Lead the air from a dust container's outlet down into a robot vacuum's blower.

Datum: the blower's axis at its top face; x forward, y left, z up.

- Blower inlet: 28 mm across, with the impeller close below. Screw holes for 2.2 mm screws at (28.5, 0) and (0, −28.5).
- Container outlet: 36 × 6.2 mm, facing forward, centred at y 10, z 8.7. A foam gasket 54 × 18 mm, centred at y 7, z 7.5, seals against this part in the plane x −34.
- The blower's own outlet and its gasket take y −33 to −18.6, x −31.4 to −8.
- Deck at z 19. A round rim, 98 mm across, hangs from it to z 14.5, centred at (47.5, 49).
- With the container out, fingers must not reach the impeller.
- Suction 4,000 Pa. 60,000 a year.

The air must turn from level to straight down in little height, so the hood is a flat box, 16 mm high, over the inlet and open to the rear. Its mouth is 49 mm wide, and the 1.6 mm rim lies wholly on the gasket.

On the right it ends at y −18, just short of the outlet's gasket. At the front left, a sharp corner would stand 47.8 mm from the hanging rim's centre, inside its 49 mm radius. Rounding it by 16.9 mm clears the rim.

The floor over the inlet is a grille with 3.6 mm slots and 1.3 mm bars, which stops a finger and leaves most of the inlet open.

It is moulded in ABS. A slide drawn to the rear forms the air way, which therefore widens toward its mouth. Suction on the roof, about 1,750 mm² inside the walls, comes to about 7 N, little for a closed box. Two ears, 2 mm thick, take the screws.

The model, in CadQuery:

```python
"""Blower hood."""

import math
import cadquery as cq

WALL = 2
DRAFT = 0.6
SMALL_CLEAR = 2.5
BAY_X = -57
BLOWER_AT = (-23, -49)
HOOD_SCREWS = [(28.5, 0), (0, -28.5)]
OUTLET_Y = -39


def polar(r, angle, about=(0, 0)):
    return about[0] + r * math.cos(math.radians(angle)), about[1] + r * math.sin(math.radians(angle))


def link(a, ra, b, rb, height):
    """Two circles and the tangents between them."""
    way = math.degrees(math.atan2(b[1] - a[1], b[0] - a[0]))
    spread = math.degrees(math.acos((ra - rb) / math.dist(a, b)))
    return (
        cq.Workplane("XY")
        .moveTo(*polar(ra, way + spread, a))
        .threePointArc(polar(ra, way + 180, a), polar(ra, way - spread, a))
        .lineTo(*polar(rb, way - spread, b))
        .threePointArc(polar(rb, way, b), polar(rb, way + spread, b))
        .close()
        .extrude(height)
    )


HOOD_Y = (BLOWER_AT[1] - 18, OUTLET_Y + 21)
HOOD_H, HOOD_WALL, INLET_D = 16, 1.6, 28
GUARD_SLOT = 3.6
GUARD_BAR = 1.3


def hood_plan(inset=0.0, rear=BAY_X - BLOWER_AT[0]):
    (y0, y1), r = (y - BLOWER_AT[1] for y in HOOD_Y), 17.4 - inset
    points = [
        (rear, y0 + inset),
        (r, -r),
        (r, r - 5.5),
        (BAY_X + 4 - BLOWER_AT[0], y1 - inset - 0.1),
        (rear, y1 - inset),
    ]
    return cq.Sketch().polygon(points + points[:1]).vertices(">X").fillet(r - 0.5)


def hood_room():
    z0, z1 = HOOD_WALL + 0.55, HOOD_H - HOOD_WALL - 0.55
    rise = 90 * math.tan(math.radians(DRAFT))
    height = (
        cq.Workplane("XZ")
        .polyline([(20, z0), (20, z1), (-70, z1 + rise), (-70, z0 - rise)])
        .close()
        .extrude(40, both=True)
    )
    return (
        cq.Workplane("XY")
        .placeSketch(hood_plan(HOOD_WALL, -70))
        .extrude(HOOD_H)
        .intersect(height)
        .edges()
        .filter(lambda e: e.Center().x > -60 and e.BoundingBox().zlen < 2)
        .fillet(HOOD_WALL / 2)
    )


def make_blower_hood():
    hood = cq.Workplane("XY").placeSketch(hood_plan()).extrude(HOOD_H, taper=DRAFT)
    for p in HOOD_SCREWS:
        hood = hood.union(link(p, 2.9, (p[0] / 2, p[1] / 2), 4, WALL))
    hood = hood.cut(hood_room())

    # a grille keeps fingers off the impeller
    slots = (
        cq.Workplane("XY")
        .rarray(1, GUARD_SLOT + GUARD_BAR, 1, 6)
        .rect(40, GUARD_SLOT)
        .extrude(4)
        .intersect(cq.Workplane("XY").circle(INLET_D / 2).extrude(4))
    )
    screws = cq.Workplane("XY").pushPoints(HOOD_SCREWS).circle(SMALL_CLEAR / 2).extrude(WALL)
    return hood.cut(slots).cut(screws)


result = make_blower_hood()
```
